Instrument packs of up to 200 x 400 x 50 mm, 5 kg in all, lie on each of three levels in a benchtop steam autoclave, and we need the tray that carries them, 900 a year. It slides on two ledges 520 mm long whose inner edges are 246 mm apart; the walls beside them are 271.6 mm apart, and lips 13.6 mm above the ledges, with 258 mm between them, can hold a tray down when it is pulled half out. A 6 mm bar across the rear, 18 to 24 mm below the ledges, is the stop, a frame bar crosses 44.7 mm below the lowest ledges, another 6 mm bar crosses near the front, 33 to 39 mm below the top ledges, steam at 134 °C must reach the packs from below and water must run off, and the user lifts the hot tray out with a tool that hooks into its ends.

Everything follows from a rim that hangs on the ledges. The body is 243 mm wide and the rim 268, so each side rests on 11 mm of ledge and reaches 5 mm under the lip. That keeps the tray from tipping when it is half out.

It is 1 mm 304 sheet, laser cut, bent and electropolished. Inside it measures 241 x 498 mm, which takes the largest pack with room for steam round it. The tray is 30 mm deep overall. Its rear wall reaches 29 mm below the ledges, so it meets the stop bar squarely, and the floor clears the frame bar by more than 15 mm. On the top level it clears the front bar by only 4 mm, so the tray can't be made much deeper.

The floor has 136 holes of 10 mm at 28 mm pitch for steam and drainage. Walls and rims stop 6 mm short of the corners, so all bends are straight, nothing is welded and no water stands there. A 60 x 8 mm slot in each end wall takes the lifting tool.

The part in build123d (millimetres):

```python
"""Tray."""

from build123d import *

X, Y, Z = Vector(1, 0, 0), Vector(0, 1, 0), Vector(0, 0, 1)
CUT = Mode.SUBTRACT


def at(x, y, z, way=Z, across=None):
    """A place whose z axis points along way."""
    return Plane((x, y, z), x_dir=across or (Y if abs(way.X) == 1 else X), z_dir=way).location


TRAY_W = 243
TRAY_L = 500
TRAY_H = 30
TRAY_T = 1
TRAY_RIM = 12.5
LIFTER_SLOT = (60, 8)


def pad(size, z0, z1, radius=0, place=Pos(), mode=Mode.ADD):
    """A centred rectangle, extruded from z0 to z1."""
    with BuildSketch(place * Pos(0, 0, z0)) as outline:
        RectangleRounded(*size, radius) if radius else Rectangle(*size)
    extrude(outline.sketch, z1 - z0, mode=mode)


def strip(place, path, t, width, radius=None):
    """Bent sheet that lies to the left of path, extruded from place."""
    steps = [(Vector(b) - Vector(a)).normalized() for a, b in zip(path, path[1:])]
    lefts = [a.cross(b).Z > 0 for a, b in zip(steps, steps[1:])]
    other = [Vector(p) + Z.cross(a + b) * t / (1 + a.dot(b)) for p, a, b in zip(path, steps[:1] + steps, steps + steps[-1:])]
    with BuildSketch(place) as section:
        Polygon(*path, *other[::-1], align=None)
        for near, far, left in zip(path[1:], other[1:], lefts):
            for corner, outside in ((near, left), (far, not left)):
                fillet(section.vertices().sort_by_distance(corner)[0], (radius or t) + t * outside)
    extrude(section.sketch, width, dir=Plane(place).z_dir)


low = TRAY_T - TRAY_H
with BuildPart() as part:
    for way, half, length in ((-Y, TRAY_W / 2, TRAY_L - 12), (X, TRAY_L / 2, TRAY_W - 12)):
        path = [(-half - TRAY_RIM, 0), (-half, 0), (-half, low), (half, low), (half, 0), (half + TRAY_RIM, 0)]
        strip(at(0, 0, 0, way) * Pos(0, 0, -length / 2), path, TRAY_T, length)
    with BuildSketch(Plane.XY.offset(low)):
        with GridLocations(28, 28, 8, 17):
            Circle(5)
    extrude(amount=TRAY_T, mode=CUT)
    pad(LIFTER_SLOT, -TRAY_L, TRAY_L, place=at(0, 0, -11, Y), mode=CUT)

result = part.part
```
